Design the block that locks a front and a rear quadcopter arm at one side of the frame. It lies between two plates held 6 mm apart by the arms. Datum: frame centre, x outboard; sizes in mm.

- The arm roots offer shoulders at x = 15, from |y| = 3.2 to 8.1, flat but for a radius of 0.6 at the inner end and of 1.6 in the corner with the gap's sides. Beyond them the gap's sides open from |y| = 8.06 at x = 15 to 8.85 at x = 24.
- A key between the arms ends at x = 14. It has an M3 thread on the x axis, 2.9 above the lower plate, 8 deep.
- An M3 × 12 socket screw, head 5.5 across and 3 high, is tightened to 0.6 N m from outside. Nothing may stand out past x = 25.
- Both arms must be pressed inward equally, and the plates must still clamp the arms.
- The joint is slackened whenever an arm is changed.

1,600 are needed a year.

At 0.6 N m the screw pulls about 1,000 N, so the block works as a short beam: pushed in the middle by the screw head and carried by an arm at each end with 500 N.

It is milled from aluminium 6061-T6 plate, 5.8 mm thick, so the plates grip the 6 mm arms and not the block. The square nose bears on the two shoulders. The sides taper by 5° with 0.15 mm of play each, so they guide the block in without jamming, and the nose takes the force.

A notch 7.8 mm wide and 3 mm deep sinks the screw head flush with the outer face. Behind it 6 mm of depth remains. Beside the 3.2 mm hole the bending stress is about 500 N × 3.7 mm / 15.6 mm³ = 120 MPa, well below the 275 MPa yield. The 12 mm screw then reaches 5 mm into the key's thread.

The notch's 1.05 mm corner radii leave 5.7 mm of flat floor, so the 5.5 mm head seats flat even with the screw 0.1 mm off centre in its hole. A notch 7 mm wide would leave only 4.9 mm, and the head would ride up on the radii by about 0.04 mm.

The part in OpenSCAD (millimetres):

```openscad
// Wedge. Its outer face lies on x = 0.

$fn = 96;
eps = 0.01;

M3_CLEAR = 3.2;
LOCK_T = 5.8; // a little under the arms, so that the plates grip the arms
WEDGE_HALF = 8.7;
WEDGE_TAPER = 5; // each side, from the cross axis
WEDGE_NOTCH = [3, 7.8]; // depth and width; the cutter's radii leave 5.7 of flat floor for the 5.5 head
WEDGE_NOTCH_R = 1.05;
WEDGE_LENGTH = 9;

function unit(v) = v / norm(v);

// The arc of radius r that rounds corner p between its neighbours a and b.
function corner_arc(a, p, b, r) =
    let (
        u = unit(a - p),
        v = unit(b - p),
        half = acos(u * v) / 2,
        centre = p + unit(u + v) * r / sin(half),
        start = p + u * r / tan(half) - centre,
        from = atan2(start.y, start.x),
        sweep = sign(cross(-u, v)) * (180 - 2 * half),
        steps = ceil($fn * abs(sweep) / 360)
    )
    [for (i = [0 : steps]) centre + r * [cos(from + sweep * i / steps), sin(from + sweep * i / steps)]];

// A face with rounded corners, each given as [x, y, radius].
module outline(corners) {
    n = len(corners);
    xy = [for (c = corners) [c.x, c.y]];
    polygon([
        for (i = [0 : n - 1])
            each corner_arc(xy[(i + n - 1) % n], xy[i], xy[(i + 1) % n], corners[i].z)
    ]);
}

WEDGE_NOSE = WEDGE_HALF - WEDGE_LENGTH * tan(WEDGE_TAPER);

depth = WEDGE_NOTCH[0];
notch = WEDGE_NOTCH[1];
side = [
    [-depth, notch / 2, WEDGE_NOTCH_R],
    [0, notch / 2, 1],
    [0, WEDGE_HALF, 0.6],
    [-WEDGE_LENGTH, WEDGE_NOSE, 1.7]
];
other_side = [for (i = [len(side) - 1 : -1 : 0]) [side[i].x, -side[i].y, side[i].z]];

module wedge() {
    difference() {
        linear_extrude(height = LOCK_T)
            outline(concat(side, other_side));
        translate([-WEDGE_LENGTH - eps, 0, LOCK_T / 2])
            rotate([0, 90, 0])
                cylinder(d = M3_CLEAR, h = WEDGE_LENGTH + 2 * eps);
    }
}

wedge();
```
